This part bolts the motor to its machine and holds the fixed shaft bearing. All stations run rearward from the mounting face.

The machine takes a 130 mm square flange, a 110 h7 pilot 5 mm high, and four M8 bolts in 9 mm holes on 145 mm, at 45°. Behind, at 12 mm, comes the housing, with a 123 mm bore and M6 threads at x ±57, y ±38. The joint must be tight to IP54.

The bearing is 62 mm across and sits from 13 to 29 mm. A steel plate with a 54 mm bore clamps its outer ring from behind, with four M4 screws on 81 mm, at 45°. A retaining ring 39 mm across turns just ahead of the bearing. A 28 x 45 x 7 mm shaft seal starts at 0.5 mm. The windings begin at 36.5 mm.

The bearing brings 1,370 N radially and 392 N rearward, at up to about 90 °C. We need 12,000 a year.

Flange, pilot, seal bore and bearing seat belong in one piece, since they must run true to each other. At 12,000 a year that is a die casting in A380, turned from both sides.

A solid flange would cast badly. I sink a recess 97 mm across into the pilot, with its floor at 8 mm, and core the back so that 3.5 mm of wall remains behind that floor. Eight ribs in front and more behind tie the bearing boss to the rim. The flange's corners are cored too, but a column at least 16 mm across stays solid round each M8 bolt.

The bearing seat is 0.02 mm tight. Heat opens it by more than that, so the boss ends 0.15 mm short of the bearing's rear face and the plate always presses on the ring. The M6 heads sink into counterbores 6.5 mm deep and stay below the mounting face. A 122.94 mm spigot, 6 mm long with an O-ring groove, centres the housing.

CAD program (FreeCAD, mm):

```python
"""Front shield."""

import math
import FreeCAD as App
import Part
from FreeCAD import Vector

FRAME = 130
HALF = FRAME / 2
FLANGE_T = 12
FLANGE_R = 17
MOUNT_PCD, MOUNT_HOLE = 145, 9  # for M8 bolts
PILOT_D, PILOT_H, PILOT_CHAMFER = 109.98, 5, 1.2  # 110 h7
RECESS_D, RECESS_FLOOR, RECESS_BLEND = 97, 8, 4.5
HUB_D = 53
RIBS, RIB_W = 8, 2.5
TIE_X, TIE_Y = 57, 38  # the M6 screws into the housing
TIE_BORE = 11
TIE_BORE_DEPTH = 6.5
POCKET_FLOOR = 6  # the flange is cored from behind, but solid round the mounting bolts
SIDE_POCKET = [(62.6, 12, 1), (62.6, 30.5, 1.2), (55.2, 30.5, 1.2)]
TOP_POCKET = [(32.5, 62.6, 1.2), (42.8, 62.6, 1.2), (42.8, 45.9, 1.2), (32.5, 53.9, 1.2)]
ROUND_POCKETS, ROUND_POCKET_D = [(48.9, 41.7), (60.4, 47.2), (47.2, 60.4)], 3.4
CLEAR = {3: 3.4, 4: 4.5, 6: 6.6}  # ISO 273, medium
TAP_DRILL = {3: 2.5, 4: 3.3, 6: 5}
PITCH = {3: 0.5, 4: 0.7, 6: 1}
STOCK = 0.6  # on machined faces
WALL = 3.5
DRAFT_OUT, DRAFT_IN = 1.5, 3
ROOT_R = 0.8  # at the foot of ribs and bosses
SPIGOT_D, SPIGOT_L, SPIGOT_PLAY = 123, 6, 0.06
GROOVE_W = 2
GROOVE_DEPTH = 1.2
GROOVE_FROM = 2
SEAL_OD = 45
SEAL_W = 7
SEAL_AT = 0.5
SEAL_LAND_D = 41
FRONT_BEARING, FRONT_BEARING_AT = (30, 62, 16), 13  # 6206
FRONT_SEAT_FIT = 0.02
KEEPER_AT = FRONT_BEARING_AT + FRONT_BEARING[2]
KEEPER_BORE = 54
KEEPER_PCD = 81
KEEPER_THREAD = 9.5
KEEPER_NIP = 0.15  # the bearing stands proud of its boss, so the keeper always presses on the outer ring
FRONT_BOSS_END = KEEPER_AT - KEEPER_NIP

ORIGIN, AXIS = Vector(0, 0, 0), Vector(0, 0, 1)
UPRIGHT = App.Placement(ORIGIN, App.Rotation(Vector(1, 0, 0), 90))  # x stays, y becomes z


def slope(angle, length):
    return length * math.tan(math.radians(angle))


def polar(radius, angle):
    return radius * math.cos(math.radians(angle)), radius * math.sin(math.radians(angle))


def circle_of(pcd, count, start=0):
    return [polar(pcd / 2, start + 360 * k / count) for k in range(count)]


def corners_of(x, y):
    return [(x, y), (-x, y), (-x, -y), (x, -y)]


def turn(corners, angle):
    c, s = polar(1, angle)
    return [(x * c - y * s, x * s + y * c, *rest) for x, y, *rest in corners]


def with_neighbours(corners):
    return list(zip(corners[-1:] + corners[:-1], corners, corners[1:] + corners[:1]))


def directions(before, corner, after):
    """A corner's point, the directions back and on from it, and half the angle between them."""
    here = Vector(*corner[:2])
    back, on = (Vector(*before[:2]) - here).normalize(), (Vector(*after[:2]) - here).normalize()
    return here, back, on, math.acos(back.dot(on)) / 2


def rounding(before, corner, after):
    """Start, middle and end of the arc that rounds a corner (x, y, radius)."""
    here, back, on, half = directions(before, corner, after)
    radius = corner[2]
    leg = radius / math.tan(half)
    return here + back * leg, here + (back + on).normalize() * (radius / math.sin(half) - radius), here + on * leg


def inset(corners, distance):
    """The corners (x, y, radius) of a convex outline, moved inward."""
    moved = []
    for before, corner, after in with_neighbours(corners):
        here, back, on, half = directions(before, corner, after)
        point = here + (back + on).normalize() * (distance / math.sin(half))
        moved.append((point.x, point.y, corner[2] - distance))
    return moved


def outline(corners, placement):
    """A face through corners (x, y) or (x, y, radius)."""
    if sum(a[0] * b[1] - a[1] * b[0] for a, b in zip(corners, corners[1:] + corners[:1])) < 0:
        corners = corners[::-1]
    bends = [rounding(a, b, c) if len(b) == 3 else [Vector(*b)] for a, b, c in with_neighbours(corners)]
    edges = []
    for bend, following in zip(bends, bends[1:] + bends[:1]):
        if len(bend) == 3:
            edges.append(Part.Arc(*bend).toShape())
        edges.append(Part.makeLine(bend[-1], following[0]))
    face = Part.Face(Part.Wire(edges))
    face.Placement = placement
    return face


def tapered(corners, start, end, draft):
    """A convex block that narrows from the level `start` to the level `end`."""
    narrow = inset(corners, slope(draft, abs(end - start)))
    wires = [outline(c, App.Placement(Vector(0, 0, z), App.Rotation())).OuterWire for c, z in ((corners, start), (narrow, end))]
    return Part.makeLoft(wires, True, True)


def turned(corners):
    """A half section (radius, z), revolved."""
    return outline(corners, UPRIGHT).revolve(ORIGIN, AXIS, 360)


def swarf(profile, toward):
    """All that lies between a turned profile and the level `toward`."""
    return turned(profile + [(profile[-1][0], toward), (profile[0][0], toward)])


def ring(inner, outer, low, high):
    return turned([(inner, low), (outer, low), (outer, high), (inner, high)])


def around(shape, count, start=0):
    return [shape.rotated(ORIGIN, AXIS, start + 360 * k / count) for k in range(count)]


def at(points, shape, z=0):
    return [shape.translated(Vector(x, y, z)) for x, y in points]


def drill_depth(size, thread, run_out=3):
    return thread + run_out * PITCH[size]


def tapped(size, thread, run_out=3):
    """A blind tapped hole from z = 0 down, with the drill's point."""
    core, depth = TAP_DRILL[size] / 2, drill_depth(size, thread, run_out)
    return turned([(0, 0), (size / 2, 0), (size / 2, -thread), (core, -thread), (core, -depth), (0, -depth - slope(31, core))])


MOUNT_HOLES = circle_of(MOUNT_PCD, 4, 45)
TIE_HOLES = corners_of(TIE_X, TIE_Y)
KEEPER_HOLES = circle_of(KEEPER_PCD, 4, 45)
SPIGOT_R = (SPIGOT_D - SPIGOT_PLAY) / 2
SPIGOT_IN = SPIGOT_D / 2 - 3.2
BEYOND = 95  # a radius outside the corners
FRONT_SEAT_R = (FRONT_BEARING[1] - FRONT_SEAT_FIT) / 2
FRONT_SPIGOT_END = FLANGE_T + SPIGOT_L
PILOT_PROFILE = [(RECESS_D / 2 - 2, -PILOT_H), (PILOT_D / 2 - PILOT_CHAMFER, -PILOT_H), (PILOT_D / 2, PILOT_CHAMFER - PILOT_H), (PILOT_D / 2, 0), (BEYOND, 0)]
SEAL_PROFILE = [(RECESS_D / 2 - 1.3, 0), (SEAL_OD / 2 + 0.3, 0), (SEAL_OD / 2, 0.8), (SEAL_OD / 2, SEAL_AT + SEAL_W), (SEAL_LAND_D / 2 - 2, SEAL_AT + SEAL_W)]
FRONT_SPIGOT_PROFILE = [(SPIGOT_IN - 2, FRONT_SPIGOT_END), (SPIGOT_R - 0.5, FRONT_SPIGOT_END), (SPIGOT_R, FRONT_SPIGOT_END - 0.8), (SPIGOT_R, FLANGE_T), (BEYOND, FLANGE_T)]
FRONT_SEAT_PROFILE = [(FRONT_SEAT_R + 0.4, FRONT_BOSS_END), (FRONT_SEAT_R, FRONT_BOSS_END - 0.7), (FRONT_SEAT_R, FRONT_BEARING_AT), (KEEPER_BORE / 2, FRONT_BEARING_AT),
                      (KEEPER_BORE / 2, FRONT_BEARING_AT - 0.8), (SEAL_LAND_D / 2, FRONT_BEARING_AT - 0.8), (SEAL_LAND_D / 2, SEAL_AT + SEAL_W - 1.5)]


def flank(half, top, foot, draft, rooted):
    """One side of a rib or boss. A rooted one runs out into the floor at `foot` with a radius."""
    spread, sunk = half + slope(draft, abs(foot - top)), foot + math.copysign(1, foot - top)
    return [(half, top), (spread, foot, ROOT_R), (spread + 1.5 * ROOT_R, foot), (spread + 1.5 * ROOT_R, sunk)] if rooted else [(half, top), (spread, foot)]


def rib(start, end, width, top, foot, draft, rooted=False):
    """A radial rib along x, `width` wide at the level `top`."""
    side = flank(width / 2, top, foot, draft, rooted)
    across = App.Placement(Vector(start, 0, 0), App.Rotation(Vector(1, 1, 1), 120))  # x becomes y, y becomes z
    return outline(side + [(-y, *rest) for y, *rest in reversed(side)], across).extrude(Vector(end - start, 0, 0))


def boss(d, top, foot, draft, rooted=False):
    side = flank(d / 2, top, foot, draft, rooted)
    return turned([(0, top), *side, (0, side[-1][1])])


def is_rib_root(edge):
    """Where a rib's flank meets the hub, floor or wall of the recess."""
    middle = edge.valueAt(edge.getParameterByLength(edge.Length / 2))
    radius, pitch = math.hypot(middle.x, middle.y), 2 * math.pi / RIBS
    beside = radius * math.sin(abs((math.atan2(middle.y, middle.x) + pitch / 2) % pitch - pitch / 2))
    return 0.1 - STOCK < middle.z < RECESS_FLOOR + 0.1 and HUB_D / 2 - 0.1 < radius < RECESS_D / 2 and RIB_W / 4 < beside < RIB_W


def flange_cores(back):
    """All that the die leaves hollow in the flange's corners."""
    depth = back - POCKET_FLOOR
    pockets = [tapered(pocket, back, POCKET_FLOOR, DRAFT_IN) for pocket in (SIDE_POCKET, turn(SIDE_POCKET, 90), TOP_POCKET)]
    for x, y in ROUND_POCKETS:
        pockets.append(Part.makeCone(ROUND_POCKET_D / 2, ROUND_POCKET_D / 2 - slope(DRAFT_IN, depth), depth, Vector(x, y, back), Vector(0, 0, -1)))
    cores = [p.makeFillet(0.5, [e for e in p.Edges if e.BoundBox.ZMax < POCKET_FLOOR + 0.1]) for p in pockets]
    cores += [core.mirror(ORIGIN, Vector(1, 0, 0)) for core in cores]
    cores += [core.mirror(ORIGIN, Vector(0, 1, 0)) for core in cores]
    cores += at(MOUNT_HOLES, boss(MOUNT_HOLE - 1.6, -STOCK, back, 2))
    cores += at(TIE_HOLES, boss(TIE_BORE - 1.6, TIE_BORE_DEPTH - STOCK, -STOCK, DRAFT_IN))
    cores += at(TIE_HOLES, boss(CLEAR[6] - 1.4, TIE_BORE_DEPTH - STOCK, back, DRAFT_IN))
    return cores


def front_shield_casting():
    back, boss_end, spigot_end = FLANGE_T + STOCK, FRONT_BOSS_END + STOCK, FRONT_SPIGOT_END + STOCK
    web, gutter, seal_floor = RECESS_FLOOR + WALL, WALL + 1, SEAL_AT + SEAL_W - STOCK
    recess = RECESS_D / 2
    flange = tapered([(x, y, FLANGE_R) for x, y in corners_of(HALF, HALF)], -STOCK, back, DRAFT_OUT)
    flange = flange.cut(Part.makeCylinder(SPIGOT_R - 1, 2 * boss_end, Vector(0, 0, -boss_end)))
    body = turned([
        (SEAL_OD / 2 - 0.6, -STOCK), (SEAL_OD / 2 - 1, seal_floor), (SEAL_LAND_D / 2 - 0.9, seal_floor),  # seal bore
        (SEAL_LAND_D / 2 - 0.5, FRONT_BEARING_AT + 0.5), (FRONT_SEAT_R - 1.2, FRONT_BEARING_AT + 0.5, 1), (FRONT_SEAT_R - 0.5, boss_end),  # bearing seat
        (FRONT_SEAT_R + 4, boss_end), (FRONT_SEAT_R + 4.6, web, 1.5),  # bearing boss
        (recess + WALL - 0.6, web, 2), (recess + WALL - 0.1, gutter, 1.5), (SPIGOT_IN - 0.6, gutter, 1.5),  # cored from behind
        (SPIGOT_IN, spigot_end), (SPIGOT_R + 0.6, spigot_end), (SPIGOT_R + 0.9, back), (SPIGOT_R + 0.9, -STOCK),
        (PILOT_D / 2 + 0.8, -STOCK, 0.6), (PILOT_D / 2 + 0.6, -PILOT_H - STOCK), (recess, -PILOT_H - STOCK),
        (recess - slope(DRAFT_IN, RECESS_FLOOR + PILOT_H + STOCK), RECESS_FLOOR, RECESS_BLEND),
        (HUB_D / 2 + slope(DRAFT_IN, RECESS_FLOOR + STOCK), RECESS_FLOOR, 1.5), (HUB_D / 2, -STOCK)])
    casting = flange.fuse(body).removeSplitter()
    casting = casting.fuse(around(rib(HUB_D / 2 - 1, recess + 1, RIB_W, -STOCK, RECESS_FLOOR + 1, 2), RIBS)).removeSplitter()
    casting = casting.makeFillet(ROOT_R, [e for e in casting.Edges if is_rib_root(e)])
    for added in (
        around(rib(FRONT_SEAT_R + 2, recess, 3, FRONT_SPIGOT_END - 2, web, 2, rooted=True), RIBS),
        around(rib(recess, SPIGOT_IN + 1, 3, FRONT_SPIGOT_END - 2, gutter, 2, rooted=True), RIBS),
        at(KEEPER_HOLES, boss(8, boss_end, web, 0.8, rooted=True)),
        around(rib(FRONT_SEAT_R + 2, KEEPER_PCD / 2, 2.5, boss_end, FRONT_SPIGOT_END - 3, 1), 4, 45),
    ):
        casting = casting.fuse(added).removeSplitter()
    return casting.cut(flange_cores(back))


shield = front_shield_casting()
for profile in (PILOT_PROFILE, SEAL_PROFILE):
    shield = shield.cut(swarf(profile, -2 * PILOT_H))
for profile in (FRONT_SPIGOT_PROFILE, FRONT_SEAT_PROFILE + [(0, FRONT_SEAT_PROFILE[-1][1])], [(0, FRONT_BOSS_END), (BEYOND, FRONT_BOSS_END)]):
    shield = shield.cut(swarf(profile, KEEPER_AT + 5))
shield = shield.cut(ring(SPIGOT_R - GROOVE_DEPTH, HALF, FLANGE_T + GROOVE_FROM, FLANGE_T + GROOVE_FROM + GROOVE_W))
shield = shield.cut(at(MOUNT_HOLES, Part.makeCylinder(MOUNT_HOLE / 2, 2 * KEEPER_AT), -KEEPER_AT))
shield = shield.cut(at(TIE_HOLES, Part.makeCylinder(TIE_BORE / 2, TIE_BORE_DEPTH + KEEPER_AT), -KEEPER_AT))
shield = shield.cut(at(TIE_HOLES, Part.makeCylinder(CLEAR[6] / 2, KEEPER_AT)))
shield = shield.cut(at(KEEPER_HOLES, tapped(4, KEEPER_THREAD), FRONT_BOSS_END))

result = shield
Part.show(result)
```
